In a servo's gear train, the first compound gear spins on a fixed pin. This part is its small gear and its hub. z = 0 is the face of the washer on which it stands.

- Pin: hardened, 1.0 mm; at least 0.03 mm of running play in the finished gear.
- It carries a brass wheel of 29 teeth, 9 mm across, bore 1.9, at z 0.1 to 0.9. The motor's pinion drives this wheel, which must turn the part without slip.
- It drives a 30-tooth wheel at 3.75 : 1, module 0.3, 20 degrees, shift -0.5, centre distance 5.7 mm, at z 1.2 to 2.1.
- The next gear on the pin begins at z 2.25.
- Stall torque 0.012 N m; about 9,700 rpm, reversing all the time, in grease.
- Allow for up to 0.01 mm that hardening and the wheel's press take off the bore.
- 30,000 a year.

A ratio of 3.75 against 30 teeth means 8 teeth. So few would be badly undercut, hence a shift of +0.5, which also keeps the 5.7 mm centre distance with the wheel's -0.5. The tips are cut back 0.05 to leave a land.

A hob needs room to run out and cannot have it beside a 9 mm wheel. So the pinion is a part of its own, turned and hobbed in 42CrMo4 and then hardened, with a spigot of 1.925 pressed into the wheel's 1.9 bore. The spigot lies just under the 1.95 root circle, so the tooth ends form the shoulder.

The bore is reamed to 1.04: 0.03 of play and 0.01 for what hardening and press take off. The spigot passes 0.1 through the wheel, and a plain collar stands 0.1 above the teeth. These two faces take the thrust and keep the teeth off the neighbours.

The part in OpenSCAD (millimetres):

```openscad
// Fast pinion.

$fn = 96;
eps = 0.01;

MODULE = 0.3;
FIRST_TEETH = 8;
SHIFT = 0.5;                // pinions plus, wheels minus
BACKLASH = 0.006;
TOPPING = 0.05;             // taken off the pinions' tips, to leave a land
PIN_D = 1.0;
WHEEL_PRESS = 0.025;        // interference of the wheels on their pinions
GEAR_PLAY = 0.03;           // least running play in a pinion, once it is hardened and its wheel is pressed on
PIN_CLOSURE = 0.01;
PIN_BORE = PIN_D + GEAR_PLAY + PIN_CLOSURE;
GEAR_CHAMFER = 0.1;
TOOTH_CHAMFER = 0.15;
FIRST_BORE = 1.9;
FIRST_FACE = 0.8;
FIRST_PINION_FACE = 1.2;
PROUD = 0.1;                // a pinion's spigot and its plain collar are the gear's thrust faces

function polar(r, degrees) = r * [cos(degrees), sin(degrees)];

function tip_diameter(teeth, shift) =
    MODULE * (teeth + 2 + 2 * shift) - (shift > 0 ? 2 * TOPPING : 0);

function root_diameter(teeth, shift) = MODULE * (teeth - 2.5 + 2 * shift);

function involute(a) = tan(a) - a * PI / 180;

// Arc from a through b to c in n steps, without its last point.
function arc(a, b, c, n) =
    let (
        u = b - a,
        v = c - a,
        uu = u * u,
        vv = v * v,
        centre = a + [v.y * uu - u.y * vv, u.x * vv - v.x * uu] / (2 * cross(u, v)),
        sweep = 2 * atan2(cross(u, c - b), u * (c - b)),
        s = a - centre,
        start = atan2(s.y, s.x)
    )
    [for (i = [0 : n - 1]) centre + polar(norm(s), start + sweep * i / n)];

// Outline of 20 degree involute teeth with round roots, one of them on +X.
module tooth_form(teeth, shift, backlash = BACKLASH) {
    pressure = 20;
    pitch = MODULE * teeth / 2;
    step = 360 / teeth;
    base = pitch * cos(pressure);
    tip = tip_diameter(teeth, shift) / 2;
    root = root_diameter(teeth, shift) / 2;
    thickness = MODULE * (PI / 2 + 2 * shift * tan(pressure)) - backlash;

    function half(r) =
        thickness / (2 * pitch) * 180 / PI
        + (involute(pressure) - involute(acos(min(base / r, 1)))) * 180 / PI;

    flank = [for (k = [0 : 4]) base + (tip - base) * pow(k / 4, 2)];

    polygon([
        for (k = [0 : teeth - 1])
            let (
                at = k * step,
                p = [for (r = flank) polar(r, at - half(r))],
                q = [for (r = flank) polar(r, at + half(r))]
            )
            each concat(
                arc(p[0], p[1], p[2], 6),
                arc(p[2], p[3], p[4], 6),
                arc(p[4], polar(tip, at), q[4], 4),
                arc(q[4], q[3], q[2], 6),
                arc(q[2], q[1], q[0], 6),
                arc(q[0], polar(root, at + step / 2), polar(base, at + step - half(base)), 24)
            )
    ]);
}

// Turned chamfer on the upper end of teeth or splines.
module corner_cut(d, z, size) {
    rotate_extrude()
        polygon([
            [d / 2 - size - eps, z + eps],
            [d / 2 + size, z - 2 * size],
            [d / 2 + size, z + eps]
        ]);
}

// Seat of the wheel, chamfered at its lower end.
module seat(r, h, size) {
    rotate_extrude()
        polygon([[0, 0], [r - size, 0], [r, size], [r, h], [0, h]]);
}

// Through bore with a 90 degree countersink at its upper end.
module countersunk_bore(r, h, size) {
    rotate_extrude()
        polygon([
            [0, -eps],
            [r, -eps],
            [r, h - size],
            [r + size + eps, h + eps],
            [0, h + eps]
        ]);
}

teeth = FIRST_TEETH;
face = FIRST_PINION_FACE;
bore = PIN_BORE;
wheel_bore = FIRST_BORE;
wheel_face = FIRST_FACE;
proud = PROUD;
lead_in = GEAR_CHAMFER;

top = proud + wheel_face + face;

difference() {
    union() {
        seat((wheel_bore + WHEEL_PRESS) / 2, proud + wheel_face + eps, GEAR_CHAMFER);
        difference() {
            translate([0, 0, proud + wheel_face])
                linear_extrude(face)
                    tooth_form(teeth, SHIFT);
            corner_cut(tip_diameter(teeth, SHIFT), top, TOOTH_CHAMFER);
        }
        translate([0, 0, top - eps])
            cylinder(h = PROUD + eps, r = wheel_bore / 2);
    }
    countersunk_bore(bore / 2, top + PROUD, lead_in);
}
```
